A cover is wanted for the front and inner side of the right knee of an exoskeleton, to keep clothing and the wearer's own knee off the metal. From the knee's pivot, the fixed knee block has its front face 58 mm ahead, with two M4 threads 12 mm above and 6 mm below the pivot. At the threads this face is a web only 7 mm wide, between pockets in the block's sides. The block and its side plates are 34 mm wide, and a pin head stands 3 mm out on the inner side. Block and plates reach 35 mm above the pivot. The plates' front edge is flush with the block's down to 22 mm below the pivot, then slants back to their lower end 65 mm below it. The 30 mm shank tube runs down from the block, its axis 30 mm ahead of the pivot. The outer plate should stay visible.

The thigh's front face is 22 mm ahead of the pivot when straight and swings back as the knee bends; fingers must not be nipped between it and the cover. A shin cuff begins 111 mm below the pivot, and its foam liner 108 mm below. Beside the wearer's knee, from 12 mm ahead of the pivot rearward, the cover may reach at most 27 mm inboard of the middle plane. It takes knocks but no working load, and 100 are made a year.

A thin curved shell at 100 a year does not pay for a mould, so I print it in PA12. The wall is 2 mm, lofted through six rounded sections from 38 mm above the pivot to 110 below, which ends it just above the cuff. Its lower rear corner on the inner side presses about 1 mm into the cuff's foam liner, which gives way.

The inner side is scooped to a 60 mm radius. It stays within 24 mm of the middle plane beside the wearer's knee and still covers the pin head, then swells out toward the front. The rear is open, so the shell slides on from ahead. A window in the outer side follows the edge of the side plate.

In front of the straight thigh the top ends 25 mm ahead of it, and this gap only widens as the knee bends. A finger needs all of that: 22 mm would be 3 mm too narrow. So nothing stands higher than 35 mm above the pivot from 47 mm ahead of it rearward. This cut runs across the full width; if it stopped at the inner side plate, a strip of the top would run back to 8 mm ahead of the thigh's face. The inner wall ends level with the side plate and still covers it. Between the two a slot is open at the top, about 12 mm wide at its front end and narrower behind, but nothing moves in it. Two 12 mm bosses stand on the block's front face, which bears them over 7 mm of their width, with the screw heads sunk in 8 mm pockets and seated 5 mm ahead of the block.

The model, in CadQuery:

```python
"""Right shroud. The origin is on the knee's pivot, in the middle plane; x points to the rear, y up and z to the wearer's left, which is the inner side."""

import math
import cadquery as cq

FORK_GAP = 22
KNEE_BEHIND = 8
KNEE_NECK = 28
KNEE_FACE = -KNEE_BEHIND - KNEE_NECK / 2
BLOCK_FRONT = -58
BLOCK_TOP = 35
SHROUD_SCREWS = (12, -6)
SHROUD_WALL = 2
SHROUD_SEAT = 5
SHROUD = [(38, -33, -23, 19, -72), (8, -37, -23.5, 20, -79), (-22, -36, -23, 20, -81), (-52, -31, -21.5, 20, -79), (-82, -25, -20, 19, -71), (-110, -20, -19, 19, -55)]
SCOOP_AT, SCOOP_R = -12, 60  # the hollow in its inner side
SHROUD_R, FINGER_ROOM = 16, 25  # its top ends so far ahead of the thigh, across the full width


def contour(plane, *circles):
    """A closed wire on a workplane that runs anticlockwise round circles (x, y, r) as a belt runs round pulleys; r is 0 at a corner and negative in a hollow."""
    runs = []
    for (x0, y0, r0), (x1, y1, r1) in zip(circles, circles[1:] + circles[:1]):
        way = math.atan2(y1 - y0, x1 - x0) - math.asin(round((r1 - r0) / math.hypot(x1 - x0, y1 - y0), 12))
        right = (math.sin(way), -math.cos(way))
        runs.append(((x0 + right[0] * r0, y0 + right[1] * r0), (x1 + right[0] * r1, y1 + right[1] * r1)))
    wire = plane.moveTo(*runs[0][0])
    for (_, b), (c, _) in zip(runs, runs[1:] + runs[:1]):
        wire = wire.lineTo(*b)
        if math.dist(b, c) > 1e-4:
            wire = wire.tangentArcPoint(c, relative=False)
    return wire.close()


def rod(d, centre, length=50):
    """What a drill takes out: a cylinder along x about its middle."""
    return cq.Workplane("YZ", origin=centre).cylinder(length, d / 2)


def shroud_body(wall):
    """A loft through rounded sections, open to the rear; with a wall, the room inside it."""
    wires = []
    for y, inner, beside, outer, front in SHROUD:
        r = SHROUD_R - wall
        section = contour(cq.Workplane("XZ", origin=(0, y, 0)),
                          (60, beside + wall, 0), (60, outer - wall, 0), (front + SHROUD_R, outer - SHROUD_R, r), (front + SHROUD_R, inner + SHROUD_R, r),
                          (SCOOP_AT, beside - SCOOP_R, -SCOOP_R - wall))
        wires.append(section.val())
    return cq.Workplane(obj=cq.Solid.makeLoft(wires))


def make_left_shroud():
    """Covers the knee's front and inner side, and runs down to the cuff. The outer side plate shows through the window in its outer side."""
    top = SHROUD[0][0]
    side = contour(cq.Workplane("XY", origin=(0, 0, -50)),
                   (-100, 60, 0), (-100, -130, 0), (-22, -130, 0), (-4, -62, -22), (0, -4, 26), (-2, 10, 22), (-22, 44, -10), (-32, 60, 0)).extrude(100)
    window = contour(cq.Workplane("XY", origin=(0, 0, FORK_GAP / 2 + 1)),
                     (BLOCK_FRONT - 0.5, 60, 0), (BLOCK_FRONT + 20, -22, 20.5), (-40, -66, 7), (40, -73, 0), (40, 60, 0)).extrude(30)
    below_top = cq.Workplane("XZ", origin=(0, top - SHROUD_WALL, 0)).rect(400, 400).extrude(200)
    shroud = (
        shroud_body(0)
        .cut(shroud_body(SHROUD_WALL).intersect(below_top))
        .intersect(side)
        .cut(window)
        .cut(cq.Workplane("XY", origin=(KNEE_FACE - FINGER_ROOM + 50, BLOCK_TOP + 5, 0)).box(100, 10, 100))
    )
    for y in SHROUD_SCREWS:
        shroud = (
            shroud.union(rod(12, (BLOCK_FRONT - 20, y, 0), 40).intersect(shroud_body(1)))
            .cut(rod(4.5, (BLOCK_FRONT, y, 0)))
            .cut(rod(8, (BLOCK_FRONT - SHROUD_SEAT - 25, y, 0)))
        )
    return shroud


result = make_left_shroud().mirror("XY")
```
